- Closes the motor room under a vacuum pump's base and carries the electrical feedthrough. Vacuum inside, air outside.
- Datum: the base's underside, heights upward.
- Base: 70 mm bore, with an O-ring seat round its mouth out to 77.6 mm. Six M5 threads, 10 mm deep, on 88 mm.
- Motor stator: core 70 mm across, starting at 11 mm; windings 38 to 62 mm across, down to 1 mm. Run hot, the core could slip from its seat.
- Seven leads leave in two bundles, 22.5 mm from the axis on opposite sides. Soldered before the feedthrough is fitted, they need slack.
- Shaft: 15 mm, ending at −2 mm, at 30,000 rpm; above it a 25 mm nut from 1 mm.
- Feedthrough: 78 mm flange, 53.8 × 5 mm plug, pins 4 mm longer, O-ring 54 × 3 mm, six M3 screws on 70 mm.
- Room: a 103 mm opening in the drum below.
- 400 a year.

Loose leads and a shaft at 30,000 rpm share this space, so the cover is built as two rooms with a wall between. It is turned from 6061-T6 and then drilled.

- **Wall:** 3 mm thick under the shaft, in a 29 mm well that leaves 2 mm below the shaft's end. Two 8 mm holes, 22.5 mm from the axis, let the lead bundles through. Sharp edges could cut the insulation where the leads turn aside, so both ends of each hole are rounded to 0.4 mm. The lead room's wall, 0.5 mm from the holes, leaves space for hardly more.
- **Lead room:** 54 mm across, from −7 mm down to the feedthrough. Above the pins 16 mm stays free for the slack.
- **Lip:** it rises to 10.5 mm inside the base bore. It centres the cover, and a stator that loosens can drop only 0.5 mm. The floor inside the lip lies at 0 mm, 1 mm below the windings, so they stay 0.5 mm clear when the core rests on the lip. With the floor at 0.5 mm they would land together with the core and might take its weight.
- **Seals:** the flat flange closes the base's O-ring seat. The feedthrough's ring lies in a 2.3 mm deep seat, squeezed 0.7 mm or 23%.
- **Outside:** 100 mm, which passes the opening with 1.5 mm all round and holds the six 5.5 mm screw holes.

The part in build123d (millimetres):

```python
"""Motor cover."""

import math
from build123d import *

DOWN = (Align.CENTER, Align.CENTER, Align.MAX)


class Holes:
    """Tapped if it has a pitch; head: a counterbore; edge: a chamfer at the mouth."""

    def __init__(self, face, spots, d, depth, pitch=0, head=None, edge=0):
        self.face, self.spots, self.d, self.depth = face, spots, d, depth
        self.pitch, self.head, self.edge = pitch, head, edge


def polar(r, *angles):
    return [(r * math.cos(math.radians(a)), r * math.sin(math.radians(a))) for a in angles]


def circle(r, count, start=0):
    return polar(r, *(start + 360 * k / count for k in range(count)))


def under(z):
    """A face that looks down; its y runs against the piece's."""
    return Plane((0, 0, z), (1, 0, 0), (0, 0, -1))


BODY_R, EDGE = 154, 0.5
PLAY = 0.04  # on the radius of a spigot
MOTOR_R = 35
MOTOR_Z = 11
WINDING_H = 10
NUT_R = 12.5
SHAFT_END = -2
COVER_R, COVER_H, COVER_WALL, COVER_IN_R, COVER_LIP = 50, 32, 3, 33, MOTOR_Z - 0.5  # the lip keeps a hot stator in its seat
SEAT_W = 3.8
SEAT_H = 2.3
COVER_OUT = [(COVER_R - EDGE, -COVER_H), (COVER_R, EDGE - COVER_H), (COVER_R, 0), (MOTOR_R - PLAY, 0), (MOTOR_R - PLAY, COVER_LIP)]
FEED_R = 27
COVER_FLOOR, NUT_WELL_R, NUT_WELL_Z, LEAD_R = COVER_LIP - WINDING_H - 0.5, NUT_R + 2, SHAFT_END - 2, 22.5  # the windings clear the floor when the core rests on the lip
COVER_IN = [(FEED_R + SEAT_W, -COVER_H), (FEED_R + SEAT_W, SEAT_H - COVER_H), (FEED_R, SEAT_H - COVER_H), (FEED_R, NUT_WELL_Z - COVER_WALL), (0, NUT_WELL_Z - COVER_WALL),
            (0, NUT_WELL_Z), (NUT_WELL_R, NUT_WELL_Z), (NUT_WELL_R, COVER_FLOOR), (COVER_IN_R, COVER_FLOOR), (COVER_IN_R, COVER_LIP)]
LEAD_HOLES = Holes(under(NUT_WELL_Z - COVER_WALL), circle(LEAD_R, 2, 90), 8, COVER_FLOOR - NUT_WELL_Z + COVER_WALL)
LEAD_ROUND = 0.4  # at both ends of the lead holes, to spare the insulation; the lead room's wall is 0.5 away
COVER_HOLES = Holes(under(-COVER_H), circle(44, 6), 5.5, COVER_H)
FEED_TAPS = Holes(under(-COVER_H), circle(35, 6, 30), 3, 6, 0.5)


def turn(outside, inside=None, grooves=(), inner_grooves=()):
    """Revolves the section between two rising profiles of (r, z), less its grooves."""
    with BuildSketch(Plane.XZ, mode=Mode.PRIVATE) as section:
        Polygon(*outside, *(inside or [(0, outside[0][1]), (0, outside[-1][1])])[::-1], align=None)
        for cuts, way in ((grooves, Align.MIN), (inner_grooves, Align.MAX)):
            for r, z0, z1 in cuts:
                with Locations((r, z0)):
                    Rectangle(BODY_R, z1 - z0, align=(way, Align.MIN), mode=Mode.SUBTRACT)
    revolve(section.sketch, Axis.Z)


def places(holes):
    """Where each hole begins."""
    return [holes.face.location * Pos(x, y, 0) for x, y in holes.spots]


def drill(*sets):
    for holes in sets:
        with Locations(*places(holes)):
            Cylinder(holes.d / 2, holes.depth, align=DOWN, mode=Mode.SUBTRACT)
            if holes.pitch:
                Cylinder(core(holes) / 2, holes.depth + 3 * holes.pitch, align=DOWN, mode=Mode.SUBTRACT)
            if holes.head:
                Cylinder(holes.head[0] / 2, holes.head[1], align=DOWN, mode=Mode.SUBTRACT)
            if holes.edge:
                Cone(mouth(holes) / 2, mouth(holes) / 2 + holes.edge, holes.edge, align=DOWN, mode=Mode.SUBTRACT)


def mouth(holes):
    return holes.head[0] if holes.head else holes.d


def core(holes):
    """The stock drill for a tap."""
    step = 0.05 if holes.d - holes.pitch < 13 else 0.25
    return round((holes.d - holes.pitch) / step) * step


def make_turned(*section, holes=()):
    with BuildPart() as piece:
        turn(*section)
        drill(*holes)
    return piece.part


with BuildPart() as cover:
    add(make_turned(COVER_OUT, COVER_IN, holes=[COVER_HOLES, LEAD_HOLES, FEED_TAPS]))
    fillet(cover.edges().filter_by(GeomType.CIRCLE).filter_by(lambda e: abs(e.radius - LEAD_HOLES.d / 2) < 0.01), LEAD_ROUND)

result = cover.part
```
